Design the removable load deck of a tracked tug. It carries 250 kg, spread out, and keeps most rain off the batteries. The welded hull below is 829 mm long and 418 mm wide. Positions are from the hull's front and its flat top seat. An M6 thread lies in each side at 41 and 724 mm, 32 mm below the seat. The tracks run 10 mm outside the hull's sides. A 32 mm hinge boss stands 3.5 mm proud of each side, at 809 mm and 27 mm below the seat. M5 button heads, 9.5 mm across, stand 2.75 mm proud of the hull, and the skirts must pass above them: two on the front, 193 mm to each side of the centreline and 40 mm below the seat, and two on the left side, at 298 and 322 mm and 31 mm below the seat. On the centreline a lifting ram, 38 mm wide, passes up through the deck and sweeps from 181 to 268 mm. The hull's size scatters by a millimetre or two from welding. 60 a year.

One sheet of 3 mm S355, laser cut and bent down on all four edges, makes the deck, its stiffening and its rain skirt together. The long side skirts are bent first.

The skirts stand 2 mm clear of the nominal hull all round, because a welded hull won't fit a tight lid every time; shims fill the gap at the screws. Outside, the deck is 428 mm wide and stays 5 mm clear of the tracks.

The side skirts hang 23 mm below the top face, and 43 mm along part of their length. They drop to 48 mm round the four 7.5 mm screw holes. Near the rear they rise, to pass 2 mm above the hinge bosses.

The ram's slot is 120 × 42 mm, from 162 to 282 mm. That leaves 2 mm at each side and at least 13 mm at the ends of the sweep. Its corners are rounded to 7 mm, so that no sharp notch starts a crack. The slot does let some rain in.

The part in FreeCAD (millimetres):

```python
"""Deck. x runs to the rear and z up, with y = 0 on the centreline; the hull's front is at x = 21, and its top seat at z = 317."""

import math

import FreeCAD as App
import Part
from FreeCAD import Vector

SIDES = (-1, 1)
SHEET = 3
BEND_R = 3
FRONT = 21
HALF = 209
DECK_TOP, DECK_T = 320, 3
DECK_UNDER = DECK_TOP - DECK_T
POD_REAR = 800
BEAM = 50
DECK_SCREW_X, DECK_SCREW_Z = (62, 745), 285
DECK_PLAY, DECK_END_PLAY = 2, 2  # all round the welded hull; shims fill it at the screws
DECK_SLOT = (183, 303, 42)
SKIRT, SKIRT_DEEP, SKIRT_TAB = 297, 277, 269


def outline(plane, corners):
    """A closed outline; a corner is (u, v), or (u, v, radius) if it is rounded."""
    points = [Vector(c[0], c[1], 0) for c in corners]
    bends = []
    for i, c in enumerate(corners):
        p = points[i]
        if len(c) == 2:
            bends.append((p, p, p))
            continue
        r = c[2]
        a = (points[i - 1] - p).normalize()
        b = (points[(i + 1) % len(points)] - p).normalize()
        angle = a.getAngle(b) / 2
        reach = r / math.tan(angle)
        middle = p + (a + b).normalize() * (r / math.sin(angle) - r)
        bends.append((p + a * reach, middle, p + b * reach))
    edges = []
    for i, (start, middle, end) in enumerate(bends):
        edges.append(Part.LineSegment(bends[i - 1][2], start).toShape())
        if len(corners[i]) == 3:
            edges.append(Part.Arc(start, middle, end).toShape())
    face = Part.Face(Part.Wire(edges))
    face.Placement = plane
    return face


def both_sides(half):
    """An outline that is symmetric in its second coordinate."""
    return half + [(c[0], -c[1], *c[2:]) for c in reversed(half)]


def across(half):
    """An outline that is symmetric in its first coordinate."""
    return half + [(-c[0], *c[1:]) for c in reversed(half)]


def bend_section(plane, centre, start, radius=BEND_R, thick=SHEET):
    """The quarter ring of a sheet bend."""
    def at(r, degrees):
        a = math.radians(degrees)
        return Vector(centre[0] + r * math.cos(a), centre[1] + r * math.sin(a), 0)

    far = radius + thick
    face = Part.Face(Part.Wire([
        Part.Arc(at(radius, start), at(radius, start + 45), at(radius, start + 90)).toShape(),
        Part.LineSegment(at(radius, start + 90), at(far, start + 90)).toShape(),
        Part.Arc(at(far, start + 90), at(far, start + 45), at(far, start)).toShape(),
        Part.LineSegment(at(far, start), at(radius, start)).toShape(),
    ]))
    face.Placement = plane
    return face


def level_plane(z):
    """x and y at that z."""
    return App.Placement(Vector(0, 0, z), App.Rotation())


def side_plane(y):
    """x and z at that y; it faces -y."""
    return App.Placement(Vector(0, y, 0), App.Rotation(Vector(1, 0, 0), 90))


def end_plane(x):
    """y and z at that x; it faces +x."""
    return App.Placement(Vector(x, 0, 0), App.Rotation(Vector(1, 1, 1), 120))


BEAM_REAR = POD_REAR + BEAM

x0, x1, half = FRONT - DECK_END_PLAY + BEND_R, BEAM_REAR + DECK_END_PLAY - BEND_R, HALF + DECK_PLAY - BEND_R
outer = BEND_R + DECK_T
root = DECK_TOP - outer
tab, tip = SKIRT - SKIRT_TAB, SKIRT_DEEP - SKIRT_TAB
nose, tail = DECK_SCREW_X
side = [(x0 - outer, root), (x0 - outer, SKIRT, 2), (nose - tab, SKIRT, 5), (nose, SKIRT_TAB, 8), (nose + tab, SKIRT, 5), (353, SKIRT, 5), (373, SKIRT_DEEP, 5),
        (tail - tip, SKIRT_DEEP, 3), (tail, SKIRT_TAB, 8), (tail + tab, SKIRT, 5), (798, SKIRT, 5), (809, 308, 5), (x1 + outer, 308, 2), (x1 + outer, root)]
lap = half + BEND_R - 0.4

deck = outline(level_plane(DECK_UNDER), both_sides([(x0, half), (x1, half)])).extrude(Vector(0, 0, DECK_T))
parts = []
for s in SIDES:
    parts.append(bend_section(end_plane(x0), (s * half, root), 45 - 45 * s, thick=DECK_T).extrude(Vector(x1 - x0, 0, 0)))
    parts.append(outline(side_plane(s * (half + outer)), side).extrude(Vector(0, -s * DECK_T, 0)))
parts.append(bend_section(side_plane(half), (x0, root), 90, thick=DECK_T).extrude(Vector(0, -2 * half, 0)))
front = across([(lap, root), (lap, SKIRT, 2), (half - 5, SKIRT, 3), (half - 25, SKIRT_DEEP, 5)])
parts.append(outline(end_plane(x0 - outer), front).extrude(Vector(DECK_T, 0, 0)))
parts.append(bend_section(side_plane(half), (x1, root), 0, thick=DECK_T).extrude(Vector(0, -2 * half, 0)))
rear = across([(lap, root), (lap, SKIRT, 2)])
parts.append(outline(end_plane(x1 + BEND_R), rear).extrude(Vector(DECK_T, 0, 0)))
deck = deck.multiFuse(parts).removeSplitter()

slot = both_sides([(DECK_SLOT[0], DECK_SLOT[2] / 2, 7), (DECK_SLOT[1], DECK_SLOT[2] / 2, 7)])
deck = deck.cut(outline(level_plane(DECK_UNDER), slot).extrude(Vector(0, 0, DECK_T)))
for x in DECK_SCREW_X:
    deck = deck.cut(Part.makeCylinder(7.5 / 2, 2 * (HALF + outer), Vector(x, -HALF - outer, DECK_SCREW_Z), Vector(0, 1, 0)))

result = deck.removeSplitter()
Part.show(result)
```
